An instrument stack inside a sealed tube is built storey by storey on three columns, 68 mm from the centre. You design the column piece for the battery storey; 180 a year.

Datum: the flat top of the column piece below, which has an M6 thread 14 mm deep. A plastic tray 12 mm thick lies on that face, with an 8.3 mm hole round the column's axis. Your piece must hold the tray down without crushing it. The next column piece stands 192 mm above the datum and screws into yours with an M6 stud 12 mm long. A second such tray lies on your piece's top face, round the next piece's 8 mm neck.

About 8 kg rides above the three columns, and a snatch of 3 g gives some 80 N along each. The tube's wall is 8 mm outward from the column's axis, and the batteries are 11.8 mm inward. The tube is slid on only when the stack is complete. It must be possible to tighten it with an ordinary spanner. Dry air.

The stack has to be screwed together from above, so each post carries a stud below and a thread on top. I turn it from 10 mm hexagon bar in 6061-T6. A 10 mm spanner fits anywhere along the hexagon, and its corners reach 5.8 mm from the axis, inside the 8 mm to the wall.

An M6 stud of 12 mm goes into the post below. Above it a round neck, 8 mm across and 12 mm long, passes through the tray. The neck stands metal on metal, and the hexagon begins just at the tray's top face. The tray is therefore held but not squeezed when the post is tightened.

A relief 2 mm long under the neck lets the thread run out, so the face seats flat. There the section is 4.6 mm across, and 80 N makes 5 MPa. Tightening loads it far more: 2 N m pulls with some 1.7 kN, which makes 100 MPa, or about 140 with the twist, against a yield of 240. So the post is tightened to 2 N m; the 10 N m usual for a steel M6 would break the stud. The top has an M6 thread 14 mm deep, 2 mm more than the next stud needs.

The part in build123d (millimetres):

```python
"""Battery spacer."""

from build123d import *

M6 = (6, 1, 5)
TUBE_Z = 300
SPIGOT_L = 42
WELL_Z = -16
MANIFOLD_Z, MANIFOLD_H = TUBE_Z + WELL_Z, 46
FITTING_L, SOCKET_L, CHECK_L = 20, 10, 30
LINE_BEND = 12
LINE_LEG = 24
PUMP_L = 78
POST_AF = 10
POST_STUD = 12
POST_TAP = 14
POST_NECK_D = 8
POST_RELIEF = (2.3, -2, 2)
LINE_Z, LINE_RISE = MANIFOLD_Z + MANIFOLD_H + CHECK_L - SOCKET_L, 2 * (LINE_LEG + LINE_BEND)
MOTOR_GAP, BATTERY_GAP, CUP_GAP, LONG_GAP = 182, 180, 183, 216
LID_LIFT = 20  # the next post's neck is longer by this, so that the upper tray can be lifted and the batteries taken out
ENGINE_T = 5
TRAY_T = 12
LID_GROOVE = (3, TRAY_T, 0.75)  # for a clip DIN 6799 6
CUP_FLANGE, BONNET_FLANGE = 8, 6
CHASSIS_Z = TUBE_Z + SPIGOT_L
ENGINE_Z = LINE_Z + LINE_RISE + FITTING_L - SOCKET_L + PUMP_L
SPACERS = {  # length, stud, and the neck that a tray sits on
    "Engine spacer": (ENGINE_Z - CHASSIS_Z, POST_STUD, 0), "Motor spacer": (MOTOR_GAP, ENGINE_T + POST_STUD, 0), "Battery spacer": (TRAY_T + BATTERY_GAP, POST_STUD, TRAY_T),
    "Cup spacer": (TRAY_T + CUP_GAP, POST_STUD, TRAY_T + LID_LIFT), "Long spacer": (LONG_GAP, CUP_FLANGE + BONNET_FLANGE + POST_STUD, 0)}
CUT = Mode.SUBTRACT


def outline(points):
    """A sketch through corners (x, y), or (x, y, radius) where they are rounded."""
    with BuildSketch() as sketch:
        with BuildLine():
            Polyline([p[:2] for p in points], close=True)
        make_face()
        for x, y, radius in (p for p in points if len(p) > 2):
            fillet(sketch.vertices().sort_by_distance((x, y, 0))[0], radius)
    return sketch.sketch


def section(outside, inside=None):
    """Half the section of a round piece; both lists run upward in (radius, z)."""
    inside = inside or [(0, outside[0][1]), (0, outside[-1][1])]
    return Plane.XZ * outline([*outside, *inside[::-1]])


def groove(r, z, width):
    return section([(r + 15, z), (r + 15, z + width)], [(r, z), (r, z + width)])


def drilled(d, depth):
    """The section of a blind hole with its drill point, down from z = 0."""
    return [(0, -depth - 0.3 * d), (d / 2, -depth), (d / 2, 0)]


def tapped(thread, depth):
    """The room of a blind tapped hole, down from z = 0."""
    d, pitch, drill = thread
    with BuildPart() as hole:
        revolve(Plane.XZ * outline([*drilled(drill, depth + 2 * pitch)[:2], (drill / 2, -depth), (d / 2, -depth), (d / 2, 0), (0, 0)]), Axis.Z)
    return hole.part


def hexagon(across):
    with BuildSketch() as sketch:
        RegularPolygon(across / 2, 6, major_radius=False)
    return sketch.sketch


def spacer_outline(name):
    """Stud, neck and chamfered hexagon of a post, from the face that it stands on."""
    length, stud, neck = SPACERS[name]
    flat, corner = POST_AF / 2, 0.6 * POST_AF
    necked = [(POST_NECK_D / 2 - 0.3, 0), (POST_NECK_D / 2, 0.3), (POST_NECK_D / 2, neck)] if neck else []
    return [(M6[0] / 2 - 0.7, -stud), (M6[0] / 2, 0.7 - stud), (M6[0] / 2, 0), *necked, (flat, neck), (corner, neck + 0.6), (corner, length - 0.6), (flat, length)]


name = "Battery spacer"
clip = False

length, stud, _ = SPACERS[name]
with BuildPart() as post:
    extrude(Plane.XY.offset(-stud) * hexagon(POST_AF), stud + length)
    revolve(section(spacer_outline(name)), Axis.Z, mode=Mode.INTERSECT)
    revolve(groove(*POST_RELIEF), Axis.Z, mode=CUT)
    if clip:
        revolve(groove(*LID_GROOVE), Axis.Z, mode=CUT)
    with Locations((0, 0, length)):
        add(tapped(M6, POST_TAP), mode=CUT)

result = post.part
```
